- Holds the loose end of a tensioned 1.6 mm resistance wire to the turn beside it. The two run parallel, 3.2 mm between centres.
- The end pulls with 40 N toward a ceramic lip. Behind the lip the wire's tip is turned up, which leaves about 4 mm between tip and lip.
- A steel plate lies 7.3 mm below the wires; keep at least 6.5 mm of air to it.
- Both wires are live, at the same potential within a few volts, and reach 350 °C.
- Crane vibration; heated and cooled daily.
- 16,000 a year, fitted as the wire is wound.

Soft solder and plastic ties fail at 350 °C. Tie wire of the same iron-chromium-aluminium alloy stands the heat and expands with the wires it holds.

It is annealed, 0.6 mm thick, and wrapped three times round both wires at 0.7 mm pitch. The wrap is 2.7 mm long, so it fits between the turned-up tip and the lip. The pull draws the tip against the wrap and the wrap against the ceramic, so the hold does not depend on friction alone.

Each turn is a flat loop that follows the outside of both wires. It adds only its own thickness below them: 7.3 − 0.6 = 6.7 mm of air remains to the plate. A thicker tie of 1 mm would leave 6.3 mm, which is too little.

CAD program (FreeCAD, mm):

```python
"""Binding."""

import math
import FreeCAD as App
import Part
from FreeCAD import Vector

GROOVE_PITCH = 3.2
THICK_D = 1.6
BINDING_D, BINDING_PITCH, BINDING_TURNS = 0.6, 0.7, 3


def make_binding(d, apart):
    """Thin wire lashed round two wires along y: a winding's end and the turn beside it."""
    r = (d + BINDING_D) / 2
    reach, bend = apart / 2 + r, math.hypot(r, BINDING_PITCH / 4)
    y, edges = -BINDING_TURNS * BINDING_PITCH / 2, []
    first = at = Vector(r - reach, y, r)
    for side in (1, -1) * BINDING_TURNS:
        start = Vector(side * (reach - bend), y, side * r)
        middle = Vector(side * reach, y + BINDING_PITCH / 4, 0)
        end = Vector(side * (reach - bend), y + BINDING_PITCH / 2, -side * r)
        edges += [Part.LineSegment(at, start).toShape(), Part.Arc(start, middle, end).toShape()]
        at = end
        y += BINDING_PITCH / 2
    edges.append(Part.LineSegment(at, Vector(reach - r, y, r)).toShape())

    profile = Part.Wire([Part.makeCircle(BINDING_D / 2, first, Vector(1, 0, 0))])
    return Part.Wire(edges).makePipeShell([profile], True, False)


result = make_binding(THICK_D, GROOVE_PITCH)            # round what wires, how far apart
Part.show(result)
```
